Background: a robot lifts racks by four bell cranks on two cross shafts. A level push on one pin of the arm becomes a lift at the other.

Requirements, from the shaft's axis:
- shaft 30 mm with a key of 8 x 7 x 20 mm; a sleeve and a circlip leave 20 mm along the shaft;
- push pin at 64 mm and lift pin at 60 mm, 90° apart, with the key midway between them;
- both pins have seats of 20.05 mm diameter and 19 mm length; they enter from opposite faces and must stay put;
- worst loads: 7 kN on the push pin, square to its lever, 1.6 kN on the lift pin, or 2.3 kN while the robot brakes, and 220 N m into the shaft;
- the lift pin swings from 30° below level to 30° above; floor ribs rise to 49 mm below the axis.

4,000 a year, for dusty halls with wet floors.

Two sections decide the material. Across the bored hub the push gives 7 kN × 64 mm = 448 N m, about 60 MPa. The key is harder on the arm: 220 N m at 15 mm radius is 14.7 kN on 20 x 3 mm, or 245 MPa. Quenched and tempered 42CrMo4 takes that every lift with a good margin.

The arm is flat, so it is cut from plate by laser, faced to 20 mm, bored and broached. Zinc plating keeps off rust.

The hub has a 26 mm radius and the eyes 17 mm, joined by straight tapered flanks. The lower eye stays within 47 mm below the axis. A 10 mm fillet fills the corner between the two levers. The keyway points into that corner, where more than 14 mm of metal lies over it.

The eyes are reamed to 20 mm, so the pins press in with 0.05 mm and need no other lock. Chamfers on both faces let them start straight.

CAD program (CadQuery, mm):

```python
"""Lift arm, about the shaft's axis, with the keyway toward +x, the lift pin's eye at +45° and the push pin's at -45°.

In the robot it stands turned by about 135° at mid-stroke: the push pin is then straight above the shaft and the lift pin level with it.
"""

from math import acos, atan2, cos, degrees, dist, radians, sin
import cadquery as cq

LEVER_L = 64
ARM_L = 60
PIN_D = 20
EYE_R = 17
ARM_T = 20
ARM_HUB_R = 26
SHAFT_D = 30
KEY_SIZE = (8, 7, 20)


def polar(r, angle, centre=(0, 0)):
    return (centre[0] + r * cos(radians(angle)), centre[1] + r * sin(radians(angle)))


def heading(a, b):
    return degrees(atan2(b[1] - a[1], b[0] - a[0]))


ARM_EYES = [polar(ARM_L, 45), polar(LEVER_L, -45)]


def tapered_bar(a, ra, b, rb):
    """Two eyes and the straight flanks between them."""
    flare = degrees(acos((ra - rb) / dist(a, b)))
    way = heading(a, b)
    return (
        cq.Workplane("XY")
        .moveTo(*polar(ra, way + flare, a))
        .threePointArc(polar(ra, way + 180, a), polar(ra, way - flare, a))
        .lineTo(*polar(rb, way - flare, b))
        .threePointArc(polar(rb, way, b), polar(rb, way + flare, b))
        .close()
    )


def keyway_top(shaft_d):
    """From the axis to the floor of a hub's keyway, DIN 6885."""
    return shaft_d / 2 + (3.3 if shaft_d > 22 else 2.3)


lift_bar, push_bar = [tapered_bar((0, 0), ARM_HUB_R, eye, EYE_R).extrude(ARM_T) for eye in ARM_EYES]

arm = (
    lift_bar.union(push_bar)
    .edges("|Z")
    .edges(cq.selectors.NearestToPointSelector((ARM_HUB_R, 0, ARM_T / 2)))
    .fillet(10)
)

bores = (
    cq.Workplane("XY")
    .circle(SHAFT_D / 2)
    .extrude(ARM_T)
    .pushPoints(ARM_EYES)
    .circle(PIN_D / 2)
    .extrude(ARM_T)
)

# A chamfer at both mouths of every bore
arm = arm.cut(bores).edges("%CIRCLE").filter(lambda e: e.IsClosed()).chamfer(0.5)

keyway = cq.Workplane("XY").box(keyway_top(SHAFT_D), KEY_SIZE[0], ARM_T, centered=(False, True, False))

result = arm.cut(keyway)
```
